Pointer shaft of a pressure gauge, driven twelve times as fast as a toothed sector. Heights are from the back plate's inner face.

- Sector: part of a 204-tooth wheel, module 0.3, 20°, at heights 3.8 to 5; centres 33.2 mm apart.
- Back bearing: 2.0 mm hole from -1.81 to -0.6, at the bottom of a 6 mm recess.
- Front bearing: 3.0 mm hole, 8 to 9.21.
- Hairspring collet: 3.5 mm bore, 1.7 mm long, centred at 6.85, fitted from the front, must not slip.
- Pointer hub: 1:20 taper bore, 2.65 mm at its mouth at 12.05, 3 mm deep. Pressed on with 300 N, pulled off to reset zero.
- Turns 300° with at most 0.2 N mm. Oiled, -40 to +60 °C.
- 10,000 a year.

A ratio of twelve to a 204-tooth wheel means 17 teeth, about the fewest that 20° teeth allow without undercut. The gear is 5.7 mm across and runs from 3 to 6, which covers the sector with at least 0.5 mm to spare on each side, end play included.

Everything is turned in one chucking so that teeth, pivots and nose share an axis; the teeth are then hobbed. The shaft beside the gear is 3 and 3.5 mm, below the 4.35 mm root, so the hob runs out freely. 303 cuts cleanly at this size.

The journals are 1.96 and 2.96 mm, with 0.04 mm of play. The larger one is in front, and the collet still passes over it to its 3.52 mm press seat.

The nose tapers 1:20 and is 0.01 mm larger than the hub's bore, so the hub is driven 0.2 mm past first touch. The 300 N goes into the back shoulder: 300/3.93 mm² = 76 MPa, which it bears.

The model, in build123d:

```python
"""Pinion."""

from math import acos, cos, degrees, pi, radians, sin, tan
from build123d import *

SHEET = 0.76
PLATE_T = 1.21
CARRIER_T = 3.04
HUB_BORE, HUB_DEPTH, NOSE_TAPER, NOSE_BITE = 2.5, 3, 20, 0.01
MODULE = 0.3
PINION_TEETH = 17
BACKLASH = 0.03
GAP = 8
END_PLAY = 0.1
FIT = 0.02
PLAY = 0.04
PIVOT_D = 2
FRONT_PIVOT_D = 3
PIVOT_L = 1.3
SHAFT_D = 3
GEAR_FROM = 3
GEAR_TO = 6
NOSE_L = 2
POST_L = 12.5
PEG_H = 0.6
COLLET_BORE = 3.5
COLLET_L = 1.7


def polar(r, angle, about=(0, 0)):
    return about[0] + r * cos(radians(angle)), about[1] + r * sin(radians(angle))


CARRIER_Z = -SHEET - POST_L - CARRIER_T
MOVEMENT_Z = CARRIER_Z + CARRIER_T + PLATE_T


def outline(points, plane=Plane.XY):
    """Polygon of (x, y), or (x, y, radius) for a rounded corner."""
    with BuildSketch(plane) as shape:
        Polygon(*[p[:2] for p in points], align=None)
        for x, y, radius in (p for p in points if len(p) == 3):
            fillet(shape.vertices().sort_by_distance((x, y, 0))[0], radius)
    return shape.sketch


def stepped(z, *steps):
    """Half section of a shaft that starts at z; each step is (diameter, z at its end)."""
    points = [(0, z)]
    for d, end in steps:
        points += [(d / 2, z), (d / 2, end)]
        z = end
    return points + [(0, z)]


def revolved(points, arc=360):
    """Half section (r, z) revolved about z, evenly to both sides of +x if not all round."""
    with BuildPart() as body:
        revolve(outline(points, Plane.XZ.rotated((0, 0, -(arc % 360) / 2))), Axis.Z, arc)
    return body.part


def tooth_gap(teeth):
    """The gap of a 20 degree involute gear, on +x."""
    r = MODULE * teeth / 2
    base, root, tip = r * cos(radians(20)), r - 1.25 * MODULE, r + 1.2 * MODULE

    def flank(at, side):
        roll = acos(min(base / at, 1))
        return polar(at, side * degrees((pi * MODULE + BACKLASH) / (4 * r) + tan(roll) - roll - tan(radians(20)) + radians(20)))

    with BuildSketch() as gap:
        with BuildLine():
            for side in (-1, 1):
                ThreePointArc(flank(max(base, root), side), flank(r, side), flank(tip, side))
                if base > root:
                    Line(flank(root, side), flank(base, side))
            for at in (root, tip):
                Line(flank(at, -1), flank(at, 1))
        make_face()
    return gap.sketch


def taper_d(z):
    """The hub's bore, so far in from its mouth."""
    return HUB_BORE + (HUB_DEPTH - z) / NOSE_TAPER


PINION = stepped(END_PLAY - PEG_H - PIVOT_L, (PIVOT_D - PLAY, END_PLAY - PEG_H), (SHAFT_D, GEAR_FROM), (MODULE * (PINION_TEETH + 2), GEAR_TO),
                 (COLLET_BORE + FIT, GEAR_TO + COLLET_L))[:-1]
PINION += [((COLLET_BORE - FIT) / 2, GAP - END_PLAY), *stepped(GAP - END_PLAY, (FRONT_PIVOT_D - PLAY, -1 - MOVEMENT_Z))[1:-1],
           *[((taper_d(z) + NOSE_BITE) / 2, z - MOVEMENT_Z) for z in (-1, NOSE_L)], (0, NOSE_L - MOVEMENT_Z)]

gap = tooth_gap(PINION_TEETH)
with BuildPart() as pinion:
    add(revolved(PINION))
    with BuildSketch(Plane.XY.offset(GEAR_FROM)), PolarLocations(0, PINION_TEETH, 180 / PINION_TEETH):
        add(gap)
    extrude(amount=GEAR_TO - GEAR_FROM, mode=Mode.SUBTRACT)

result = pinion.part
```
